- A ring round the last reducer of a robot's wrist. It clamps the reducer to the wrist and closes the nose.
- Datum: the wrist's front face, z 0, on the tool axis.
- Wrist: nose 55 across, four M2.5 threads on a 48 circle, the first 12° from the x axis.
- Reducer: flange 52 across and 6 thick on that face, with matching holes; then a body 40 across.
- In front, a tool flange 46 across turns at up to 800°/s. Its rear edge is at z 13.5. A dimple in its side, at z 17, faces +y when the tool is at zero.
- Drive torque to be held: 8.3 N m at the peak.
- The tool's zero position must be readable from outside.
- IP40, in public view, white. One per robot, 3,000 a year.

Everything here is round, so it is turned from 6061-T6 tube and painted. The inside and the screws' seats are masked: the reducer has only 0.05 mm a side, and paint under a clamped face creeps and slackens the screws. The outside is 55 mm, flush with the nose.

A skirt, 52.1 mm inside, covers the reducer's flange. The cap starts 0.2 mm off the wrist's face. Its inner shoulder therefore presses on the flange, and the screws clamp the reducer instead of the cap's own rim. In front of the shoulder the bore is 40.1 mm, close round the body.

The front lies at z 13, which leaves a gap of 0.5 mm to the turning flange. That is narrow enough to keep a 1 mm wire out, and nothing rubs.

The four screws sit on the reducer's circle in 5 mm counterbores, 3 mm deep, so the heads are sunk. This leaves only 1 mm of wall outside them, and 0.5 mm at the chamfered front edge, which is the thinnest place. A shallow 2 mm dimple in the side marks zero.

The model, in CadQuery:

```python
"""Wrist cap."""

import math
import cadquery as cq

CLEAR = {2.5: 2.9, 3: 3.4, 4: 4.5, 5: 5.5, 8: 9}
A6_GEAR_BODY = 40
A6_FLANGE_D, A6_FLANGE_PCD, A6_FLANGE_THICK = 52, 48, 6
CAP_D, CAP_LENGTH, CAP_SEAT, CAP_SKEW = 55, 13, 10, 12
WITNESS = 2


def wrist_cap_lines():
    r, skirt, bore = CAP_D / 2, (A6_FLANGE_D + 0.1) / 2, (A6_GEAR_BODY + 0.1) / 2
    return ([(r - 0.3, 0.2), (r, 0.5), (r, CAP_LENGTH - 0.5), (r - 0.5, CAP_LENGTH)],
            [(skirt + 0.3, 0.2), (skirt, 0.5), (skirt, A6_FLANGE_THICK), (bore + 0.5, A6_FLANGE_THICK), (bore, A6_FLANGE_THICK + 0.5), (bore, CAP_LENGTH)])


outer, inner = wrist_cap_lines()

cap = (
    cq.Workplane("XZ")
    .polyline([*outer, *inner[::-1]])
    .close()
    .revolve(360, (0, 0), (0, 1))
)

# screws and screw heads
cap = (
    cap.faces(">Z")
    .workplane(origin=(0, 0, CAP_LENGTH))
    .polarArray(A6_FLANGE_PCD / 2, CAP_SKEW, 360, 4)
    .cboreHole(CLEAR[2.5], 5, CAP_LENGTH - CAP_SEAT)
)

# witness mark
r, floor = WITNESS / 2, CAP_D / 2 - 0.5
witness_mark = (
    cq.Workplane("XY", origin=(0, 0, CAP_LENGTH - 3))
    .polyline([
        (0, CAP_D / 2 + 0.2),
        (r, CAP_D / 2 + 0.2),
        (r, floor),
        (0, floor - r * math.tan(math.radians(20))),
    ])
    .close()
    .revolve(360, (0, 0), (0, 1))
)

result = cap.cut(witness_mark)
```
